An encoder rides on the tail of a motor shaft. Its case must not turn, but it has to follow 0.05 mm of run-out and 0.2 mm of thermal growth along the shaft, with no more than 10 N on its own bearings.

Stations run rearward from the encoder's front face. Its case is 56 mm across, with two flats, top and bottom, 29.3 mm from the axis. Each has two M3 holes 11 mm apart at station 11.5. The motor offers two rearward faces, left and right, at station 11, starting 31.4 mm from the axis. Each has two M3 holes at radius 35.2, 11 degrees above and below the horizontal.

The chamber is 77.9 mm wide there, and its floor lies at -7.5. The shaft comes through the middle, 17 mm across. The fitter must be able to trim the case's angle by 2.5 degrees either way. 3,000 a year.

A single folded strip gives each direction its own bending part. The legs at left and right bend sideways, those at top and bottom bend up and down, and the flat frame that joins them bends along the shaft. Against turning, all four legs are loaded in their own plane, where they are stiff.

I use hard 301 stainless, 0.4 mm thick, laser cut and folded six times with a 1.6 mm inner radius. The legs are 24 wide. I estimate about 100 N/mm sideways and at most 140, so 0.05 mm gives up to 7 N, and 15 N/mm along the shaft, so 0.2 mm gives 3 N. Both are to be tested.

The frame lies 2.1 mm before the encoder, with a 42 mm bore for the shaft. Two legs end in ears, 77 across, which pass into the chamber. Their curved slots allow 3 degrees of trim either way. The other two legs have plain 3.4 mm holes for the encoder's screws.

The part in CadQuery (millimetres):

```python
"""Encoder spring. Two folded legs end in ears on the motor's two rearward faces, and two across them are screwed to the encoder's sides.
Each pair bends one way and the frame bends along the shaft, so the encoder follows the shaft and is held only against turning.
Origin: the shaft's axis, on the frame's front face, 2.5 mm before the encoder's front face; x runs sideways, y up and z rearward.
HOUSING_END, SPRING_AT, EAR_AT and ENCODER_AT count from the motor's mounting face, PAD_TOP from HOUSING_END, and FOOT_AT from the encoder's front face."""

import math

import cadquery as cq

HOUSING_END = 250
PAD_RADIUS, PAD_SPREAD, PAD_TOP = 35.2, 11, -18  # two screws, so many degrees off the middle, hold each ear of the encoder spring
SPRING_AT = 218.5
SPRING_THICK, SPRING_BEND = 0.4, 1.6  # about 100 N/mm sideways, 15 N/mm along the shaft and 2400 N m/rad in turning
SPRING_BORE = 42
LEG_INSIDE, LEG_WIDE = 29.3, 24
EAR_AT, EAR_D = HOUSING_END + PAD_TOP, 77
SPRING_SLOT_ANGLE = 6  # trims the commutation
SPRING_HOLE = 3.4
ENCODER_AT = 221
FOOT_AT = 11.5
FOOT_LONG = 7
FOOT_PITCH = 11

LEG_OUTSIDE, LEG_ROOT = LEG_INSIDE + SPRING_THICK, LEG_INSIDE - SPRING_BEND
EAR_HIGH, FOOT_HIGH = EAR_AT - SPRING_AT, ENCODER_AT + FOOT_AT - SPRING_AT


def spring_frame():
    """The spring's flat middle, up to its four folds."""
    side = [(LEG_ROOT - 1, -LEG_WIDE / 2), (LEG_ROOT, -LEG_WIDE / 2), (LEG_ROOT, LEG_WIDE / 2), (LEG_ROOT - 1, LEG_WIDE / 2)]
    corners = [(x * c - y * s, x * s + y * c) for c, s in ((1, 0), (0, 1), (-1, 0), (0, -1)) for x, y in side]
    return cq.Workplane("XY").polyline(corners).close().circle(SPRING_BORE / 2).extrude(SPRING_THICK)


def ear_slot():
    """The cutter for one curved screw slot, centred on the x axis."""
    def at(radius, angle):
        return radius * math.cos(math.radians(angle)), radius * math.sin(math.radians(angle))

    near, far, half = PAD_RADIUS - SPRING_HOLE / 2, PAD_RADIUS + SPRING_HOLE / 2, SPRING_SLOT_ANGLE / 2
    return (
        cq.Workplane("XY", origin=(0, 0, EAR_HIGH - 1))
        .moveTo(*at(near, -half))
        .threePointArc(at(near, 0), at(near, half))
        .tangentArcPoint(at(far, half), relative=False)
        .threePointArc(at(far, 0), at(far, -half))
        .tangentArcPoint(at(near, -half), relative=False)
        .close()
        .extrude(SPRING_THICK + 2)
    )


def spring_ear(root):
    """An ear as it lies on its pad, from x = root outward."""
    corner = math.sqrt((EAR_D / 2) ** 2 - (LEG_WIDE / 2) ** 2)
    ear = (
        cq.Workplane("XY", origin=(0, 0, EAR_HIGH))
        .moveTo(root, -LEG_WIDE / 2)
        .lineTo(corner, -LEG_WIDE / 2)
        .threePointArc((EAR_D / 2, 0), (corner, LEG_WIDE / 2))
        .lineTo(root, LEG_WIDE / 2)
        .close()
        .extrude(SPRING_THICK)
        .edges("|Z").edges(">X").fillet(1.5)
    )
    for middle in (-PAD_SPREAD, PAD_SPREAD):
        ear = ear.cut(ear_slot().rotate((0, 0, 0), (0, 0, 1), middle))
    return ear


outer, ear_root = SPRING_BEND + SPRING_THICK, LEG_OUTSIDE + SPRING_BEND

ear_leg = (
    cq.Workplane("XZ")
    .moveTo(LEG_ROOT - 0.5, 0)
    .lineTo(LEG_ROOT, 0)
    .tangentArcPoint((LEG_OUTSIDE, outer), relative=False)
    .lineTo(LEG_OUTSIDE, EAR_HIGH - SPRING_BEND)
    .tangentArcPoint((ear_root, EAR_HIGH), relative=False)
    .lineTo(ear_root + 0.5, EAR_HIGH)
    .lineTo(ear_root + 0.5, EAR_HIGH + SPRING_THICK)
    .lineTo(ear_root, EAR_HIGH + SPRING_THICK)
    .tangentArcPoint((LEG_INSIDE, EAR_HIGH - SPRING_BEND), relative=False)
    .lineTo(LEG_INSIDE, outer)
    .tangentArcPoint((LEG_ROOT, SPRING_THICK), relative=False)
    .lineTo(LEG_ROOT - 0.5, SPRING_THICK)
    .close()
    .extrude(LEG_WIDE / 2, both=True)
)

foot_holes = (
    cq.Workplane("XZ", origin=(0, LEG_INSIDE - 1, FOOT_HIGH))
    .pushPoints([(side * FOOT_PITCH / 2, 0) for side in (-1, 1)])
    .circle(SPRING_HOLE / 2)
    .extrude(-(SPRING_THICK + 2))
)
foot_leg = (
    cq.Workplane("YZ")
    .moveTo(LEG_ROOT - 0.5, 0)
    .lineTo(LEG_ROOT, 0)
    .tangentArcPoint((LEG_OUTSIDE, outer), relative=False)
    .lineTo(LEG_OUTSIDE, FOOT_HIGH + FOOT_LONG / 2)
    .lineTo(LEG_INSIDE, FOOT_HIGH + FOOT_LONG / 2)
    .lineTo(LEG_INSIDE, outer)
    .tangentArcPoint((LEG_ROOT, SPRING_THICK), relative=False)
    .lineTo(LEG_ROOT - 0.5, SPRING_THICK)
    .close()
    .extrude(LEG_WIDE / 2, both=True)
    .cut(foot_holes)
)

spring = spring_frame().union(ear_leg).union(spring_ear(ear_root)).union(foot_leg)
spring = spring.union(spring.rotate((0, 0, 0), (0, 0, 1), 180))

result = spring
```
